Thirty a year are needed of the crank that makes an animatronic head nod. It sits on a geared motor's 14 mm shaft, which has 14.5 mm of usable length and a 5 mm wide key whose top is 9 mm from the axis. It drives a push rod whose 8 mm eye circles 44 mm from that axis. The motor turns one way, once in six seconds, with 15 N m and up to 37.5 N m when stalled. The rod's load changes direction every turn, so nothing may work loose. The air inside the figure can be damp.

Because the load reverses, any play at the key would hammer. The crank is 15 mm thick, so it uses the shaft's full length, and two M6 set screws at right angles take up the play: one bears on the key and one on the shaft. Threadlocker keeps both from backing out.

The key's flank sets the thickness. The set screw's 6 mm hole is wider than the keyway and takes 3.3 mm out of each flank, so 10.7 mm of the key's 14 mm bear. They bear from the bore's edge, 6.5 mm from the axis, to the key's chamfer at about 8.7 mm: 2.2 mm high, at a mean radius of 7.6 mm. Stalled, 37.5 N m at that radius is 4,930 N, or some 210 MPa, below the 235 MPa yield of S235. On the same sum a 10 mm crank would see about 335 MPa.

The outline is laser-cut from plate: a 16 mm radius round the shaft, which leaves 6.7 mm over the keyway for the set screw's thread, and 12 mm round the M8 pin hole. The bore is then reamed and the keyway broached, as a laser edge is too rough for either. Zinc plating keeps off rust.

The part in build123d (millimetres):

```python
"""Neck crank."""

import math
from build123d import *

TUBE = 30
ARM_PLATE = 6
THICK_PLATE = 8
RAIL_X = 73
RAIL_TOP = 830
PILLOW_HEIGHT = 33.3
LIFT_Y, LIFT_Z = -380, RAIL_TOP + ARM_PLATE + PILLOW_HEIGHT
LIFT_UP = 10
LIFT_DOWN = 15
MOTOR_SHAFT_D = 14
KEY_WIDTH, KEY_TOP, KEYWAY_TOP = 5, 9, 9.3  # DIN 6885 key 5 x 5, from the shaft's axis
CRANK_Z = 17
CRANK_THICK = 15
CRANK_HUB_R = 16
CRANK_SPACER = 5
CRANK_SET_SCREWS, CRANK_SET_SCREW = ((0, KEY_TOP), (90, MOTOR_SHAFT_D / 2)), (6, 8)  # angle from the key and where the tip bears; size
BALL_Z = CRANK_Z + CRANK_THICK + CRANK_SPACER
ROD_ENDS = {8: (24, 9, 12, 36, 16), 6: (20, 7, 9, 30, 13)}  # ISO 12240-4: eye, its width, the ball's width, length, shank
LID_CRANK_Z = 9
UP = (Align.CENTER, Align.CENTER, Align.MIN)


def polar(radius, angle):
    return Vector(radius * math.cos(math.radians(angle)), radius * math.sin(math.radians(angle)))


def heading(way):
    return math.degrees(math.atan2(way.Y, way.X))


def elbow(start, end, first, second, side):
    """The heading of the first of two links that reach from start to end."""
    span = end - start
    return heading(span) + side * math.degrees(math.acos((first ** 2 + span.length ** 2 - second ** 2) / (2 * first * span.length)))


class Linkage:
    """A crank that rocks a lever through a rod, laid out on the motor's mounting face."""

    def __init__(self, face, lever, drawn, middle, throw, rod, side, can, size, centre=None, pivot=(0, 0), stack=0):
        self.face, self.lever, self.drawn, self.throw, self.rod, self.size = face, lever, drawn, throw, rod, size
        self.pivot = Vector(pivot)
        self.tip = self.pivot + polar(lever, drawn)
        self.centre = centre or polar(math.sqrt(lever ** 2 - throw ** 2), middle) + polar(rod, middle + 90 * side)
        self.angle = elbow(self.centre, self.tip, throw, rod, side)
        self.pin = self.centre + polar(throw, self.angle)
        self.ball = ROD_ENDS[size][2] if size else 0
        self.height = BALL_Z + stack + self.ball / 2 if size else LID_CRANK_Z + THICK_PLATE + stack
        self.on_plate = Pos(self.centre) * Rot(0, 0, can)
        self.motor = face.location * self.on_plate

    def at(self, point, z=0, angle=0):
        return self.face.location * Pos(point.X, point.Y, z) * Rot(0, 0, angle)

    def crank(self, z=0):
        return self.at(self.centre, z, self.angle)

    def keyed(self, z=0):
        """On the motor's shaft, with x toward its key and away from the crank pin."""
        return self.at(self.centre, z, self.angle + 180)

    def eyes(self):
        """The rod's end on the crank and its end on the lever, each with x toward the other."""
        return [self.at(a, self.height, heading(b - a)) for a, b in ((self.pin, self.tip), (self.tip, self.pin))]


NECK = Linkage(Plane((RAIL_X - TUBE / 2, LIFT_Y, LIFT_Z), (0, -1, 0), (-1, 0, 0)),
               lever=200, drawn=-90, middle=-90 + (LIFT_UP - LIFT_DOWN) / 2, throw=44, rod=190, side=-1, can=180, size=8)


def arm_outline(root, tip, length):
    """Two round ends and their tangents, along x."""
    angle = math.degrees(math.acos((root - tip) / length))
    a, b = polar(root, angle), polar(tip, angle) + (length, 0)
    with BuildSketch(mode=Mode.PRIVATE) as outline:
        with BuildLine():
            ThreePointArc(a, (-root, 0), (a.X, -a.Y))
            Line((a.X, -a.Y), (b.X, -b.Y))
            ThreePointArc((b.X, -b.Y), (length + tip, 0), b)
            Line(b, a)
        make_face()
    return outline.sketch


link = NECK

with BuildPart() as piece:
    with BuildSketch():
        add(arm_outline(CRANK_HUB_R, 1.5 * link.size, link.throw), rotation=180)
        with Locations((-link.throw, 0)):
            Circle(link.size / 2, mode=Mode.SUBTRACT)
        Circle(MOTOR_SHAFT_D / 2, mode=Mode.SUBTRACT)
        Rectangle(KEYWAY_TOP, KEY_WIDTH, align=(Align.MIN, Align.CENTER), mode=Mode.SUBTRACT)
    extrude(amount=CRANK_THICK)
    with Locations(*[Pos(0, 0, CRANK_THICK / 2) * Rot(0, 0, angle) * Rot(0, 90, 0) for angle, _ in CRANK_SET_SCREWS]):
        Cylinder(CRANK_SET_SCREW[0] / 2, CRANK_HUB_R + 1, align=UP, mode=Mode.SUBTRACT)

result = piece.part
```
